Two frame plates of a survey drone, each 3 mm thick, must stay 28.4 mm apart at the nose and the tail, 115 mm from the centre. One post does this at each place, so we need 120 a year. An M3 screw comes into it from each plate, 7 mm deep at most; at the tail the upper one reaches only 4 mm, as it also holds an antenna bracket. A 50 N knock on that antenna, 208 mm behind the centre, can load the post with about 110 N either way, as the plates' next supports are 40 mm from the centre.

The length is the one size that matters: 28.4 mm, faced at both ends. I turn it from 6 mm bright 6061 bar, so the outside needs no cutting.

Each end is tapped M3, 9 mm deep, which leaves 2 mm beyond the longest screw. With their run-outs the two holes reach 10.5 mm each and leave 7.4 mm of solid bar between them, so the screws can't meet. Around the thread the wall is 1.5 mm. That section of 21 mm² carries the 110 N with about 5 MPa, so a thicker post would only add mass. The ends get a 0.3 mm chamfer, which takes off the burr and lets them sit flat on the plates.

The model, in build123d:

```python
"""Frame post."""

from build123d import *

PITCH = {2.5: 0.45, 3: 0.5, 4: 0.7, 5: 0.8}
LEAD_IN = 0.3
BOOM_H = 25
SLIDE_T, SLIDE_PLAY = 1.5, 0.4  # the drone's folding arms, 25 high, swing between the plates, with a 1.5 slide pad above and below each; the 0.4 of play covers an arm 0.2 and each pad 0.1 over size
GAP = BOOM_H + 2 * SLIDE_T + SLIDE_PLAY
POST_D, POST_THREAD = 6, 9
ON = (Align.CENTER, Align.CENTER, Align.MIN)


def turned(profile):
    """The half section of a round piece, from (radius, height) corners."""
    with BuildSketch(Plane.XZ) as section:
        Polygon(*profile, align=None)
    return section.sketch


def tapped_hole(d, depth):
    """Cutter for a blind thread below z = 0, with its drilled run-out."""
    core, drilled = (d - PITCH[d]) / 2, depth + 3 * PITCH[d]
    return revolve(turned([(0, 0), (d / 2, 0), (d / 2, -depth), (core, -depth), (core, -drilled), (0, -drilled)]), Axis.Z, mode=Mode.PRIVATE)


d = POST_D
length = GAP
thread = 3
depth = POST_THREAD

hole = tapped_hole(thread, depth) if 2 * depth < length else None
with BuildPart() as spacer:
    Cylinder(d / 2, length, align=ON)
    chamfer(spacer.edges().filter_by(GeomType.CIRCLE), LEAD_IN)
    if hole:
        with Locations(Pos(0, 0, length), Rot(180, 0, 0)):
            add(hole, mode=Mode.SUBTRACT)
    else:
        Hole(thread / 2)

result = spacer.part
```
